Design the fork that joins one module of a snake robot to the servo of the next. Datum: the joint axis at the body's centre, x toward the fork's own barrel, z along the joint toward the servo's output.

The barrel's rear face lies at x = 47. It is 70 across, with M3 nuts and peg seats of 5.9 mm at y ±24, z ±15. The fork must fit it either way round. The servo's output ends at z = 24.4 and carries a metal arm with its outer face at z = 32: hub radius 4.8, tip radius 3.2 at 17 mm, 3 thick, with an M3 hole in the tip. On the other side a 5 × 13 × 4 bearing sits on a 7.5 mm boss that ends at z = −26.5.

The joint turns 90° either way. The barrel that holds the servo is also 70 across and turns with it; with the joint straight, its front face lies at x = −12. Battery corners sweep a radius of 35.5 within 10 mm of z = 0. A 3 mm lead with an in-line plug, 14 × 8 × 5.5, needs holding. The servo can stall at 7.5 N m. We need 75 a year, for dry rooms.

The cheeks' inner faces stand at z ±25, which lets the servo's 24.4 mm tip slide in between them. The bearing's boss reaches 1.5 mm further, so a groove in that cheek lets it pass to its seat.

The stall torque enters through one cheek. Its neck is 22 × 6 mm, so bending gives 7,500 / 484 mm³ = 15.5 MPa, in a tough resin of 45 MPa. Corners raise this locally, so a stall test is still due. The print lies on its side, with the layers along the cheeks.

Printing alone won't hold the fits. The bearing seat is bored to 12.95 mm for a light press, and the arm's pocket is milled to 0.03 mm of play. A captive nut clamps the arm's tip.

The cheeks flare into a 3 mm plate at x = 44, 8.5 mm clear of the battery corners. Four pegs locate the plate, and their pattern repeats at half a turn. The lead's plug snaps into a seat between two clips, so its contacts take no pull.

CAD program (build123d, mm):

```python
"""Yoke. Fits its barrel either way round."""

import math
from functools import cache
from build123d import *

PITCH = 110  # joint to joint
BODY_R = 35
PLAY = 0.25  # round a part that lies in a printed pocket, and round spigots that must go in together
SNUG = 0.15  # on a printed pilot or pocket that locates, each side
LEAD_IN = 0.4
EDGE = 0.7  # chamfer on the plate's edges, toward the barrel
NUT_AF = 5.5
NUT_H = 2.4
EAR_HOLE = 3.2
BUS_D = 3
BUS_CLIP_AT, BUS_HEADING, BUS_SLOPE = (36.5, 1, -19.5), 80, 8  # where and how the loop enters the yoke's clip
CLIP_L, CLIP_BORE, CLIP_MOUTH, CLIP_WALL, CLIP_FOOT = 3.5, 2.6, 1.8, 1.4, 5.5  # the silicone jacket is pushed through the mouth, and stays squeezed
BUS_PLUG = (14, 8, 5.5)
PLUG_EDGE = 0.2
PIGTAIL_LEG = 8  # of the pigtail's bend, from the plug to the second clip
CATCH_L, CATCH_T, CATCH_BARB = 5, 0.8, 0.55  # the leaf that snaps over the plug's edge, at 1% of strain; a fingernail frees it
REAR = -63
YOKE_SCREW_AT = (15, 24)
SPIGOT_D, SPIGOT_L = 5.4, 1.5
PLATE_T = 3
YOKE_FACE = PITCH + REAR
YOKE_ROOT = YOKE_FACE - PLATE_T
CHEEK_R, CHEEK_IN, CHEEK_OUT = 11, 25, 31
RIM_W, RIM_H = 2.6, 1
FLARE_X, FLARE_ANGLE, FLARE_R = 27, 42, 12
RAMP = (24, 33)  # where a cheek rises to the body's width
GUSSET = 4.5  # by which its inside thickens from there to the root
WINDOW_X, WINDOW_L, WINDOW_R, WINDOW_WEB = 35.5, 10, 3, 5  # two in each cheek's root
ARM_WINDOW_W, IDLER_WINDOW_W = 7, 9.5
OPENING, CROSS_OPENING = (52, 21, 6), (26, 41, 5)  # in the plate: length, width, corner
ROOT_POCKET, ROOT_POCKET_W, ROOT_WALL, ROOT_R = 5, 41, 1.6, 1.5  # each cheek's root is hollow toward the barrel
ARM_R, ARM_TIP_R, ARM_L, ARM_T = 4.8, 3.2, 17, 3
ARM_TOP = CHEEK_OUT + RIM_H
ARM_PLAY = 0.03
TIP_BOSS_D = 9.4
BEARING_D = 13
BEARING_Z = CHEEK_IN + 1.5
SHOULDER_D, BEARING_PRESS = 10.5, 0.05
PIVOT_D = 7.5
FORE = (1, 0, 0)
AFT = (-1, 0, 0)
ARM_SIDE = (0, 0, 1)
IDLER_SIDE = (0, 0, -1)
ON_FLOOR = (Align.CENTER, Align.CENTER, Align.MIN)
HANGING = (Align.CENTER, Align.CENTER, Align.MAX)
YOKE_SCREWS = [(i * YOKE_SCREW_AT[0], j * YOKE_SCREW_AT[1]) for i in (1, -1) for j in (1, -1)]
BUS_SEAT = Pos(*BUS_CLIP_AT) * Rot(0, 0, BUS_HEADING) * Rot(0, -BUS_SLOPE, 0)
SEAT_END = CLIP_L + BUS_PLUG[0] + 2 * SNUG
PIGTAIL_CORNER = (BUS_SEAT * Pos(SEAT_END + PIGTAIL_LEG, 0, 0)).position
PIGTAIL_CLIP = Plane(PIGTAIL_CORNER + Vector(0, 0, PIGTAIL_LEG), x_dir=ARM_SIDE, z_dir=AFT).location
TIP_NUT = Plane((ARM_L, 0, CHEEK_IN), FORE, IDLER_SIDE)


def across(x):
    """The plane across the body at x; its own axes are y and z."""
    return Plane.YZ.offset(x)


def looking_back(x):
    """The same plane, facing -x."""
    return Plane((x, 0, 0), x_dir=(0, 1, 0), z_dir=(-1, 0, 0))


def from_below(x, y, z):
    return Location((x, y, z), (180, 0, 0))


@cache
def spigot():
    """A dowel to go round a screw, with its lead-in; the screw's hole is cut once it is in place."""
    with BuildPart() as dowel:
        Cylinder(SPIGOT_D / 2, SPIGOT_L, align=ON_FLOOR)
        chamfer(dowel.edges().sort_by(Axis.Z)[-1], LEAD_IN)
    return dowel.part


def arm_flank(grow=0.0):
    """Where the arm's straight flank meets its hub and its tip."""
    lean = math.asin((ARM_R - ARM_TIP_R) / ARM_L)
    return [(x + (r + grow) * math.sin(lean), (r + grow) * math.cos(lean)) for x, r in ((0, ARM_R), (ARM_L, ARM_TIP_R))]


def arm_outline(grow=0.0):
    (x0, y0), (x1, y1) = arm_flank(grow)
    with BuildSketch(mode=Mode.PRIVATE) as outline:
        with BuildLine():
            ThreePointArc((x0, y0), (-ARM_R - grow, 0), (x0, -y0))
            Line((x0, -y0), (x1, -y1))
            ThreePointArc((x1, -y1), (ARM_L + ARM_TIP_R + grow, 0), (x1, y1))
            Line((x1, y1), (x0, y0))
        make_face()
    return outline.sketch


@cache
def lead_clip():
    """A keyhole for the bus lead, which runs along x; its mouth faces z, and both ends are flared."""
    half = CLIP_BORE / 2 + CLIP_WALL
    with BuildPart() as clip:
        with BuildSketch(across(0)) as section:
            with Locations((0, half)):
                Rectangle(2 * half, half + CLIP_FOOT, align=(Align.CENTER, Align.MAX))
                Rectangle(CLIP_MOUTH, 2 * half, mode=Mode.SUBTRACT)
            Circle(CLIP_BORE / 2, mode=Mode.SUBTRACT)
            chamfer(section.vertices().group_by(Axis.Y)[-1], LEAD_IN)
        extrude(amount=CLIP_L)
        with Locations(looking_back(0), across(CLIP_L)):
            CounterSinkHole(CLIP_BORE / 2, CLIP_BORE / 2 + LEAD_IN, CLIP_L / 2, 90)
    return clip.part


@cache
def bus_seat():
    """In the seat's frame: the plug lies on edge between the lead's clip and a stop, and a leaf snaps it against a wall"""
    clip, half_w, half_h = lead_clip(), BUS_PLUG[2] / 2 + SNUG, BUS_PLUG[1] / 2
    barb, leaf_top = SNUG + CATCH_BARB, half_h + 3 * CATCH_BARB
    with BuildPart() as seat:
        add(clip)
        with Locations((0, 0, -half_h)):
            Box(SEAT_END, 2 * half_w, CLIP_FOOT - half_h, align=(Align.MIN, Align.CENTER, Align.MAX))
        with Locations((SEAT_END, 0, -CLIP_FOOT)):
            Box(CLIP_WALL, 2 * half_w, CLIP_FOOT - BUS_D / 2 - PLAY, align=(Align.MIN, Align.CENTER, Align.MIN))
        with BuildSketch(across(SEAT_END - PLUG_EDGE)):
            Polygon((half_w, -CLIP_FOOT), (half_w + CATCH_T, -CLIP_FOOT), (half_w + CATCH_T, leaf_top), (half_w, leaf_top),
                    (half_w - barb, half_h + PLUG_EDGE), (half_w - barb, half_h), (half_w, half_h), align=None)
            with Locations((-half_w, -CLIP_FOOT)):
                Rectangle(PLATE_T, CLIP_FOOT + half_h, align=(Align.MAX, Align.MIN))
        extrude(amount=-CATCH_L)
    return seat.part


def cheeks(half_height):
    """The two cheeks of a joint up to their root, on a body that is 2 x half_height across them."""
    root, seat, clip = YOKE_ROOT, bus_seat(), lead_clip()
    flare_y = CHEEK_R + (root - FLARE_X) * math.tan(math.radians(FLARE_ANGLE))
    rim, pocket = arm_outline(RIM_W), arm_outline(ARM_PLAY)
    with BuildPart(mode=Mode.PRIVATE) as fork:
        with BuildSketch(Plane.XZ):
            Polygon((-CHEEK_R - 1, CHEEK_IN), (RAMP[0], CHEEK_IN), (root, CHEEK_IN - GUSSET), (root, BODY_R + 0.5),
                    (RAMP[1], BODY_R + 0.5), (RAMP[0], CHEEK_OUT), (-CHEEK_R - 1, CHEEK_OUT), align=None)
        extrude(amount=BODY_R, both=True)
        with BuildSketch() as plan:
            Polygon((0, -CHEEK_R), (FLARE_X, -CHEEK_R), (root, -flare_y), (root, flare_y), (FLARE_X, CHEEK_R), (0, CHEEK_R), align=None)
            fillet(plan.vertices().filter_by_position(Axis.X, FLARE_X - 1, FLARE_X + 1), FLARE_R)
            Circle(CHEEK_R)
        extrude(amount=BODY_R + 1, mode=Mode.INTERSECT)
        with BuildSketch(across(root)):
            Circle(BODY_R) if half_height == BODY_R else Ellipse(half_height, BODY_R)
        extrude(amount=-root - CHEEK_R - 1, mode=Mode.INTERSECT)
        mirror(about=Plane.XY)
        for width, side in ((ARM_WINDOW_W, 1), (IDLER_WINDOW_W, -1)):
            with BuildSketch():
                with Locations((WINDOW_X, 0)), GridLocations(0, WINDOW_WEB + width, 1, 2):
                    RectangleRounded(WINDOW_L, width, WINDOW_R)
            extrude(amount=side * (BODY_R + 1), mode=Mode.SUBTRACT)
        # Arm side: a rimmed pocket takes the torque, and a bolt clamps the arm's tip in it
        with BuildSketch(Plane.XY.offset(CHEEK_OUT - 1)):
            add(rim)
        extrude(amount=RIM_H + 1)
        with BuildSketch(Plane.XY.offset(ARM_TOP)):
            add(pocket)
        extrude(amount=-ARM_T, mode=Mode.SUBTRACT)
        chamfer(fork.faces().filter_by(Plane.XY).sort_by(Axis.Z)[-1].inner_wires()[0].edges(), LEAD_IN)
        with Locations((0, 0, CHEEK_IN)):
            Cylinder(ARM_R + ARM_PLAY, CHEEK_OUT - CHEEK_IN, align=ON_FLOOR, mode=Mode.SUBTRACT)
        with BuildSketch(TIP_NUT):
            Circle(TIP_BOSS_D / 2)
            RegularPolygon(NUT_AF / 2 + SNUG, 6, major_radius=False, mode=Mode.SUBTRACT)
        extrude(amount=NUT_H)
        with Locations(TIP_NUT):
            Hole(EAR_HOLE / 2, ARM_TOP - CHEEK_IN)
        # Idler side: the seat of the 695 bearing, with a shoulder on its outer ring, and a groove by which the servo back's boss slides in and out
        with Locations(from_below(0, 0, -ARM_TOP)):
            Cylinder(BEARING_D / 2 + RIM_W, RIM_H + 1, align=HANGING)
            CounterSinkHole((BEARING_D - BEARING_PRESS) / 2, BEARING_D / 2 + LEAD_IN, ARM_TOP - BEARING_Z, 90)
            Hole(SHOULDER_D / 2, ARM_TOP - CHEEK_IN)
        with Locations((0, 0, -CHEEK_IN)):
            Box(CHEEK_R + 1, PIVOT_D + 2 * PLAY, BEARING_Z - CHEEK_IN + PLAY, align=(Align.MAX, Align.CENTER, Align.MAX), mode=Mode.SUBTRACT)
        # The bus plug's seat, with a clip on either side of it, so that no contact takes the joint's strokes or a snag
        with Locations(BUS_SEAT):
            Box(SEAT_END, BUS_PLUG[2] + 2 * SNUG, BUS_PLUG[1], align=(Align.MIN, Align.CENTER, Align.CENTER), mode=Mode.SUBTRACT)
            add(seat)
        with Locations(PIGTAIL_CLIP):
            add(clip)
    return fork.part


fork, dowel = cheeks(BODY_R), spigot()
screws = [(z, y) for y, z in YOKE_SCREWS]
with BuildPart() as yoke:
    with BuildSketch(across(YOKE_ROOT)):
        Circle(BODY_R)
        RectangleRounded(*OPENING, mode=Mode.SUBTRACT)
        RectangleRounded(*CROSS_OPENING, mode=Mode.SUBTRACT)
    extrude(amount=PLATE_T)
    chamfer(yoke.faces().sort_by(Axis.X)[-1].edges(), EDGE)
    add(fork)
    with BuildSketch(across(YOKE_FACE)) as pockets:
        Circle(BODY_R - ROOT_WALL)
        Rectangle(ROOT_POCKET_W, 2 * BODY_R, mode=Mode.INTERSECT)
        Rectangle(2 * BODY_R, 2 * (CHEEK_IN - GUSSET + ROOT_WALL), mode=Mode.SUBTRACT)
        fillet(pockets.vertices(), ROOT_R)
    extrude(amount=-ROOT_POCKET, mode=Mode.SUBTRACT)
    with Locations(across(YOKE_FACE)), Locations(*screws):
        add(dowel)
        Hole(EAR_HOLE / 2, PLATE_T)

result = yoke.part
```
